Take the drive from a plastic spur wheel to a bevel pinion, inside a rover's axle gearbox. The datum is the pinion's back face, and positive runs toward the spur wheel.

The bought pinion reaches from −9 to 0. It has a Ø6 bore with flats 4.55 mm apart, and its nose is countersunk for an M3 screw. Two bearings with 8 mm bores have inner rings at 0 to 5 and 14.1 to 19.1; the shaft must push through them by hand. The spur wheel has an 8.03 mm bore from 19.25 to 35 and is driven by a 2.5 mm dowel across the shaft at 32. The dowel is gripped by the wheel and should slide in the shaft. The gearbox cover begins at 36.

Torque is 0.8 N m in steady running and 2.0 N m at peak, in both directions. We make 20 a year.

The pinion's small bore sets the strength. Its end of the shaft is Ø5.95 with flats 4.5 mm apart, and an M3 thread runs up the middle so that one countersunk screw can draw the pinion against the shoulder. Counting only the Ø4.5 ring left round the Ø3 thread, 2.0 N m gives about 140 MPa in shear. That asks for steel, and tempered 42CrMo4 carries it without further hardening.

Behind the shoulder the shaft is Ø7.98 all the way, ground, so both bearings and the wheel slide on from one end. There is no other step, which keeps the grinding to one diameter.

The cross hole is 2.52 mm, so the dowel slides through and no pressing force reaches the bearings. The pinion end stops at −7, short of the screw's head, and the other end at 35, 1 mm from the cover.

CAD program (build123d, mm):

```python
"""Pinion shaft. About z, which points toward the spur wheel; the pinion's back face, the brief's datum, is at z = 27. The spur wheel's dowel slides through it."""

from build123d import *

PLAY = 0.05  # on the diameter of a slip or running fit
SLIDE_FIT = 0.02  # of a ground seat or a pin that is pushed in by hand
EDGE = 0.3  # lead-in
THROUGH = 400
HUB_PIN_D = 2.5
HOUSING_IN = 33
SHAFT_D = 8
SHAFT_END_D = 6
SHAFT_FLATS = 4.5
PINION_BACK = 27
PINION_SHAFT_FROM = 20
PINION_THREAD = 9
MAIN_TOP = 30
MAIN_PIN_AT = 26
TOP = (Align.CENTER, Align.CENTER, Align.MAX)


def outline(points, radius=0, plane=Plane.XY):
    """A sketch through points; a point's third number is its own corner radius."""
    with BuildSketch(plane) as sketch:
        Polygon(*[p[:2] for p in points], align=None)
        for p in points:
            if r := p[2] if len(p) > 2 else radius:
                fillet(sketch.vertices().sort_by_distance((*p[:2], 0))[0], r)
    face = sketch.sketch.face()
    return face if face.normal_at().dot(plane.z_dir) > 0 else -face


def half_section(*points):
    """(radius, height) points, to be revolved about z."""
    return outline(points, plane=Plane.XZ)


def holes(d, points, depth=THROUGH, plane=Plane.XY):
    """Holes in the part that is being built, at points of a plane and square to it."""
    with Locations(*[plane.location * Pos(*p) for p in points]):
        Hole(d / 2, depth)


def pair(centre, pitch):
    return [(centre[0] + i * pitch / 2, centre[1]) for i in (-1, 1)]


def drive_flats(end):
    """Two flats on the shaft that is being built, from its low end up to a height."""
    with Locations(*[(x, y, end) for x, y in pair((0, 0), SHAFT_FLATS + 2)]):
        Box(2, SHAFT_D, end, align=TOP, mode=Mode.SUBTRACT)


r, nose, start, end = (SHAFT_D - SLIDE_FIT) / 2, (SHAFT_END_D - PLAY) / 2, PINION_SHAFT_FROM, HOUSING_IN + MAIN_TOP - 1
with BuildPart() as shaft:
    revolve(half_section((0, start), (nose - EDGE, start), (nose, start + EDGE), (nose, PINION_BACK), (r, PINION_BACK), (r, end - 0.5), (r - 0.5, end), (0, end)), Axis.Z)
    drive_flats(PINION_BACK)
    holes(3, [(0, 0, start)], PINION_THREAD)
    holes(HUB_PIN_D + SLIDE_FIT, [(0, HOUSING_IN + MAIN_PIN_AT)], plane=Plane.YZ)

result = shaft.part
```
